- Common pivot of a 45.5 kg robot's two wheel arms: both wheels may rise together freely, but heeling must twist this part.
- Stiffness between the arms: 250 N m a radian, within 10%.
- Distances from the robot's middle, along the pivot: arms 24 mm wide, centred at ±156 mm, each held by a 4 mm cross pin. Bearing seats from 115 to 143 mm on each side, with plain bushes from stock in 8, 10 or 12 mm bore.
- Seats and arms slide on from the ends.
- Room: 7 mm above the axis to the battery tray, 13 mm below it to the floor plate.
- Twist: up to 11 N m either way.
- Worst case, about to tip: one tyre carries all 446 N, 62.6 mm outboard of its bearing seat.
- Floor dust and damp. 60 a year.

Stiffness picks the diameter, because it goes with the fourth power. Over 312 mm between pins, an 8 mm bar gives about 100 N m a radian and a 12 mm bar over 500. At 9.96 mm I get 80,000 x 966 / 312 = 248. The missing 0.04 mm lets arms and bushes slide on.

Strength picks the steel. With the whole robot on one tyre, the bar bends at the seat by 446 x 62.6 = 28 N m, and 28,000 / 97 = 288 MPa. Twist adds 57 MPa of shear, and the cross holes raise the stress round them. That leaves plain bright steel little margin, so I take 42CrMo4, bought quenched and tempered: it then yields at 900 MPa, and soft-annealed it would gain little.

The bar keeps one diameter over its 336 mm, so it can be ground centreless, and it ends flush with the arms' outer faces. Ends are faced and chamfered 0.5 mm. Both pin holes are drilled and reamed to 3.98 mm in one jig, tight on the 4 mm pins and parallel, so that the wheels stand level. Blackening adds no thickness that matters, but holds off rust only while it is oiled, so the bar is oiled after it and again at each service.

CAD program (build123d, mm):

```python
"""Torsion bar. Lets the wheels rise and fall together, and twists by 250 N m a radian if the robot heels.

Drawn on end: z runs along the pivot from the robot's middle, and x, the way of the pin holes, points up in the robot.
"""

from build123d import *

UP = (0, 0, 1)
REAR = (0, 1, 0)
RIGHT = (1, 0, 0)
UNDER = (Align.CENTER, Align.CENTER, Align.MAX)
SIDES = (-1, 1)
LEAD_IN = 0.5
SLIP = 0.04  # comes off a shaft that slides into its seat
ARM_X = 168
ARM_W = 24
PIVOT_D = 10
DOWEL_SEATS = (3.98, 4.05)
ROD_X = ARM_X - ARM_W / 2


def at(x, y, z, way=UP, x_way=None):
    """A place whose z axis points along way."""
    return Location(Plane((x, y, z), x_dir=x_way or (REAR if abs(way[0]) > 0.9 else RIGHT), z_dir=way))


def holes(d, depth, places):
    """Round holes that go in against the z axis of each place."""
    with Locations(*places):
        Cylinder(d / 2, depth, align=UNDER, mode=Mode.SUBTRACT)


BAR_PIN_HOLES = [at(PIVOT_D / 2, 0, s * ROD_X, RIGHT) for s in SIDES]

with BuildPart() as part:
    Cylinder((PIVOT_D - SLIP) / 2, 2 * ARM_X)
    chamfer(part.edges().filter_by(GeomType.CIRCLE), LEAD_IN)
    holes(DOWEL_SEATS[0], PIVOT_D, BAR_PIN_HOLES)

result = part.part
```
